At the moving end of a scissor lift, two track rollers carry the platform. One cross shaft holds both rollers and joins the two outer arms.

From the shaft's middle: the arms' inner faces are 157 to each side. The arms are 15 thick, with 20 mm bores that must not turn on the shaft. Just inside each arm runs a roller, 25 bore and 18 wide, between two 1 mm hardened washers with 25.1 bores. The roller's inner ring has to be held endwise without play. A DIN 471 circlip for 20 mm secures each arm, with 0.5 play.

With the load off-centre in a corner, one roller presses down on the shaft with up to 4 kN. The shaft swings slowly with the arms through 27 degrees. It works inside a bellows, dry. We build 300 lifts a year.

Three diameters, falling outward, let everything slide on from the ends. I turn the shaft from 42CrMo4, grind the seats and leave it bare.

The middle is 28, up to 137 from the centre. Its 1.5 mm shoulder stops the inner washer. Then comes a 24.98 seat for the roller. Washer, roller and washer nominally fill the 20 mm between shoulder and arm. But a standard inner ring may be 0.12 narrow, and if the arm stopped on the end of the seat, the ring could shift by that much. So the seat ends 0.3 short of the arm, 156.7 out; the arm is pressed home against the washer and clamps the ring.

A grinding wheel can't make a sharp corner at 137, and the radius it leaves would hold the washer off the shoulder. So an undercut is turned there first, 1 wide and 24.6 across; it lies under the washer.

The ends are 20.04, a press fit in the arms' bores, so the shaft turns with them. The circlip groove, 19 across, begins 172.5 out, and the whole shaft is 353 long.

The shaft bends most under the roller, whose middle lies 17.5 inside the arm's: 4000 × 17.5 makes 70 N m, or 46 MPa on 25 mm. In the undercut, 24.6 across, the same 70 N m makes 48 MPa. At the step to 20 mm, 7.8 from the arm's middle, it is 31 N m and 40 MPa. All three are low for this steel.

The part in CadQuery (millimetres):

```python
"""Roller shaft."""

import cadquery as cq

TIGHT = 0.04
LEAD_IN = 0.8
CLIPS = {20: (19, 26.5), 25: (23.9, 32)}  # DIN 471: groove and ring diameters
CLIP_GROOVE = 1.3
CLIP_PLAY = 0.5
ARM_T = 15
PIN_D = 25
BUSH_FLANGE = (35, 1.5)
SHAFT_D, SHAFT_END_D, END_PLAY, PIN_TIP = 28, 20, 0.5, 5
INNER_X, FORK_W = 136, 19  # from the middle: start and width of the space for the inner arm; the outer arm's space follows it
OUTER_X = INNER_X + FORK_W
ARM_X = (INNER_X + END_PLAY + BUSH_FLANGE[1], OUTER_X + END_PLAY + BUSH_FLANGE[1])
ROLLER_W = 18
WASHER_T = 1
UPPER_ROLLER_X = ARM_X[1] - WASHER_T - ROLLER_W


def turned(points):
    """A solid of revolution about z, from (diameter, z) points."""
    return (
        cq.Workplane("XZ")
        .polyline([(d / 2, z) for d, z in points])
        .close()
        .revolve(360, (0, 0, 0), (0, 1, 0))
    )


def grooved_end(d, z, tip=PIN_TIP):
    """A shaft's end with a DIN 471 groove that begins at z."""
    groove = CLIPS[round(d)][0]
    return [(d, z), (groove, z), (groove, z + CLIP_GROOVE), (d, z + CLIP_GROOVE), (d, z + tip - LEAD_IN), (d - 2 * LEAD_IN, z + tip)]


SHAFT_GRIP, ROLLER_SEAT = ARM_X[1] + ARM_T + CLIP_PLAY, PIN_D - 0.02
SEAT_END = ARM_X[1] - 0.3  # short of the arm, which clamps the washers and the roller's inner ring
UNDERCUT_D = 24.6  # run-out for the grinding wheel, under the inner washer and as wide
ROLLER_SHAFT = [
    (SHAFT_D, UPPER_ROLLER_X - WASHER_T), (UNDERCUT_D, UPPER_ROLLER_X - WASHER_T), (UNDERCUT_D, UPPER_ROLLER_X), (ROLLER_SEAT, UPPER_ROLLER_X),
    (ROLLER_SEAT, SEAT_END - 0.2), (PIN_D - 0.4, SEAT_END), (SHAFT_END_D + TIGHT, SEAT_END), *grooved_end(SHAFT_END_D + TIGHT, SHAFT_GRIP, 4),
]
profile = [(d, -z) for d, z in ROLLER_SHAFT[::-1]] + ROLLER_SHAFT

result = turned([(0, profile[0][1]), *profile, (0, profile[-1][1])])
```
